A door latch needs the flat member that bridges from frame to door, 200,000 a year. Measure from the pivot, with the member drawn fully forward. The pivot is a fixed pin 6 mm across under a 9 mm head, with 2.2 mm between the head and the plate beneath. The member swings on it and must also slide 22 mm back, between two stops 19 mm apart. Drawn forward, its tail must turn within a radius of 13.4 mm. On the door it drops behind a tongue that spans 34.75 to 47.25 mm from the pivot. A grip pin with a 6 mm neck must stand just beyond the tongue; its 4.5 mm tail is spread to 6 mm and must end flush behind. Nothing may reach past 66 mm. The door pulls with 300 N along the member, or pushes with 50 N across its flat at the tongue's near edge, sometimes on one side only; it then bends over the plate's edge at 7.5 mm. It is used bare, indoors and sometimes damp.

The 2.2 mm under the pivot's head suits 2 mm strip, with 0.2 mm of play. Sliding and swinging on one pin needs a slot: 6.5 mm wide for the 6 mm pin and 28 mm long for the 22 mm stroke. At 18 mm wide, the bar passes between the stops with 0.5 mm each side and keeps 5.75 mm of metal beside the slot.

That is its weakest place. A 50 N push on a 27 mm lever gives about 180 MPa over 7.7 mm³. I use 430 stainless, blanked across the coil, where it yields at 280 MPa; the rest covers some twist from a one-sided push. The 300 N pull is a separate case, with 13 MPa of direct tension there.

The grip's hole is at 51 mm, which puts the neck about 0.7 mm past the tongue, and it is countersunk from behind. The tail ends 11 mm behind the pivot, and its corners turn at about 12 mm radius. A progressive die makes the whole piece flat.

CAD program (CadQuery, mm):

```python
"""Bar."""

from math import sqrt
import cadquery as cq

T = 2
CORNER_R = 1  # sharper punch corners chip
SINK_ANGLE = 90
NECK_D = 6
TAIL_D = 4.5
TAIL_SINK = 6  # the knob's tail is spun flush into this countersink on an orbital riveter
BAR_L = 70
BAR_W = 18
BAR_ARCH = 16
BAR_TAIL = 11
KNOB_X = 51
SLOT_W = 6.5
SLOT_L = 28  # its rear end lies under the stud's head
STROKE = SLOT_L - NECK_D
SLOT_X = STROKE / 2


def arched_strip(length, width, arch):
    """The bar's blank: straight sides and arched ends."""
    side = length / 2 - arch + sqrt(arch**2 - width**2 / 4)
    return (
        cq.Workplane("XY")
        .moveTo(-side, width / 2)
        .lineTo(side, width / 2)
        .threePointArc((length / 2, 0), (side, -width / 2))
        .lineTo(-side, -width / 2)
        .threePointArc((-length / 2, 0), (-side, width / 2))
        .close()
        .extrude(T)
        .edges("|Z")
        .fillet(CORNER_R)
    )


slot = cq.Workplane("XY").center(SLOT_X, 0).slot2D(SLOT_L, SLOT_W).extrude(T)

bar = (
    arched_strip(BAR_L, BAR_W, BAR_ARCH)
    .translate((BAR_L / 2 - BAR_TAIL, 0, 0))
    .cut(slot)
    .faces("<Z")
    .workplane(origin=(KNOB_X, 0, 0))
    .cskHole(TAIL_D, TAIL_SINK, SINK_ANGLE)  # seat of the knob's tail
)

result = bar
```
